A therapist steers an exoskeleton from a hand-held controller on a cord. Design the front of its case. Datum: the seam with the back shell is z = 0, z toward the user, x along the case.

- Back shell's outline at the seam: x from −90 to 106, 52 mm wide, narrowing from x = −66 to 32 at the −90 end. Its corners are rounded by 22 mm at the 106 end, 30 at x = −66 and 9 at the −90 end.
- Circuit board with its front face at z = 3.8. Screws of 2.9 mm come through it at x = −66 and 40, y = ±16, from behind.
- Display: body up to z = 11.6; its lit glass, 87.4 × 25.4 mm, centred on x = −12, rises to 13.2.
- Six rubber keys of 9.2 mm at (51, 1), (63, 1), (75, 1), (63, 13), (63, −11) and (51, −11), joined by a web whose front is at z = 12.
- Stop key of 11.2 mm at (92, 0). It must be found and pressed without looking.
- Wrist lanyard, a 2.5 mm cord, which hangs from the −90 end at the seam, y = 0.
- It gets dropped now and then. 100 a year.

One case front per machine, 100 a year, is a job for printing. ABS stands being dropped. It is printed face down, so the visible face comes off the flat bed and the posts grow upward. The first 1.2 mm of the rounded front edge and the stop key's dish overhang flatter than 45° that way, so they are printed on supports and smoothed.

The shell is 14 mm deep, with 2.2 mm walls and a 1.7 mm face. The face's inside is then at z = 12.3, which leaves 0.3 mm over the keys' web: enough to move, too little to slip out. The front edge is rounded by 4 mm for the hand. A sharp edge inside it would leave the shell only 1.1 mm thick there, just where a fall lands. So the inside edge is rounded by 2 mm, which keeps at least 1.7 mm all the way round.

The display's window is 88 × 26 mm. The glass stands inside it, 0.8 mm below the face, so a fall on a flat floor meets the case first.

Six 10 mm holes give the keys 0.4 mm all round. The stop key's hole is 12 mm and opens to 17 at the face, a dish that guides the thumb to it.

Four posts reach down to the board and clamp it when the screws are tightened.

A closed end wall would give the wrist lanyard no hold. So the wall at x = −90 has a notch at y = 0, 2.8 mm wide and 2.8 mm deep from the seam. The cord passes through it, a knot inside holds it, and the back shell closes the notch.

The model, in CadQuery:

```python
"""Controller front."""

import cadquery as cq

PCB = 1.6
REMOTE_X, REMOTE_HALF, REMOTE_T, REMOTE_SCREWS = (-90, 106), 26, 14, [(x, y) for x in (-66, 40) for y in (-16, 16)]
DISPLAY_X = (-56, 32)
KEYS = [(51, 1), (63, 1), (75, 1), (63, 13), (63, -11), (51, -11)]
STOP_KEY = (92, 0)
REMOTE_BOARD_Z = 2.2


def remote_shape(inset, height):
    (left, right), half = REMOTE_X, REMOTE_HALF - inset
    return (
        cq.Workplane("XY")
        .polyline([
            (left + inset, 10 - half), (-66, -half), (right - inset, -half),
            (right - inset, half), (-66, half), (left + inset, half - 10),
        ])
        .close()
        .extrude(height)
        .edges("|Z").filter(lambda e: abs(e.Center().x + 66) < 0.01).fillet(30)
        .edges("|Z and <X").fillet(9 - inset)
        .edges("|Z and >X").fillet(22 - inset)
    )


def remote_shell():
    """The front half of the controller's case, from the seam to its front."""
    outside = remote_shape(0, REMOTE_T).faces(">Z").edges().fillet(4)
    # keeps the shell thick behind its rounded edge
    inside = remote_shape(2.2, REMOTE_T - 1.7).faces(">Z").edges().fillet(2)
    return outside.cut(inside)


post_z = REMOTE_BOARD_Z + PCB
posts = cq.Workplane("XY", origin=(0, 0, post_z)).pushPoints(REMOTE_SCREWS).circle(3.2).extrude(REMOTE_T - 1 - post_z)
screw_holes = cq.Workplane("XY", origin=(0, 0, post_z)).pushPoints(REMOTE_SCREWS).circle(2.3 / 2).extrude(8.6)

display = (
    cq.Workplane("XY", origin=(sum(DISPLAY_X) / 2, 0, 5))
    .rect(DISPLAY_X[1] - DISPLAY_X[0], 26)
    .extrude(REMOTE_T - 5)
    .edges("|Z").fillet(2)
)
keys = cq.Workplane("XY", origin=(0, 0, REMOTE_T)).pushPoints(KEYS).circle(10 / 2).extrude(-3)
stop_key = (
    cq.Workplane("XZ", origin=(*STOP_KEY, REMOTE_T))
    .polyline([(0, 0), (17 / 2, 0), (12 / 2, -1.2), (12 / 2, -3), (0, -3)])
    .close()
    .revolve(360, (0, 0, 0), (0, 1, 0))
)

# notch for the wrist lanyard
notch = cq.Workplane("XY", origin=(REMOTE_X[0] - 1, -1.4, -1)).box(4, 2.8, 3.8, centered=False)

front = (
    remote_shell()
    .union(posts)
    .cut(screw_holes)
    .cut(display)
    .cut(keys)
    .cut(stop_key)
    .cut(notch)
)

result = front
```
